On the rear of a robot vehicle's welded aluminium frame, this part carries a camera mast and the upper ends of both rear dampers. With the mast's axis as datum, two frame rails, 25 mm wide, run fore and aft beneath it, centred 103 mm to each side and ending 83 mm behind. The mast's foot has six holes for M8 screws on a 160 mm circle, and cables pass up its middle; a 200 N shove on the mast's head brings 138 N m. Each damper hangs from a pair of lugs centred 220 mm out and 10 mm back, and pushes up with as much as 1.7 kN. The part must also cover a seal round each damper, 86 mm wide and 62 long, centred 213 mm out and 12 mm back, that presses from below against spray. Yearly need: 60.

One flat plate can do all three jobs: seat the mast, hold the dampers and close the openings round them. It is laser-cut from 8 mm 6061, welded to the rails and coated with the frame.

The dampers set the thickness. From the rail's outer edge to the lugs is 104 mm, so 1.7 kN bends the wing with 177 N m. The plate is 188 mm long there, which gives 88 MPa. Welded 6061 yields at little more than 100, so the margin is modest and I keep the root that long. Outward the wing tapers to 70 mm at its tip, still enough to cover the seal.

The six M8 threads are tapped after welding. On their 160 mm circle they fall between the rails, so the screws have free room below. A 60 mm hole passes the cables.

The part in build123d (millimetres):

```python
"""Mast plate. It carries the mast, and on its wings the rear dampers; the wings also cover the seals round them.
The mast's axis stands at the origin, and y runs back."""

import math
from build123d import *

def sin(degrees):
    return math.sin(math.radians(degrees))


def cos(degrees):
    return math.cos(math.radians(degrees))


def polar(radius, degrees):
    return radius * cos(degrees), radius * sin(degrees)


def spread(diameter, count, first=0):
    return [polar(diameter / 2, first + k * 360 / count) for k in range(count)]


def mirrored(half):
    """A whole outline from its +x half."""
    return [*half, *[(-x, y) for x, y in reversed(half) if x]]


THICK_PLATE = 8
MAST_PLATE = [(116, -95), (258, -26), (258, 44), (200, 46), (116, 93)]
MAST_PCD = 160
MAST_BORE = 60


def holes(diameter, points):
    """Round holes in a sketch."""
    with Locations(*points):
        Circle(diameter / 2, mode=Mode.SUBTRACT)


def outline(corners, radius=0):
    """A flat face through these corners, which may be rounded."""
    face = Face(Wire.make_polygon(corners))
    face = face if face.normal_at().Z > 0 else -face
    return face.fillet_2d(radius, face.vertices()) if radius else face


with BuildPart() as plate:
    with BuildSketch():
        add(outline(mirrored(MAST_PLATE), 6))
        holes(MAST_BORE, [(0, 0)])
        holes(8, spread(MAST_PCD, 6))
    extrude(amount=THICK_PLATE)

result = plate.part
```
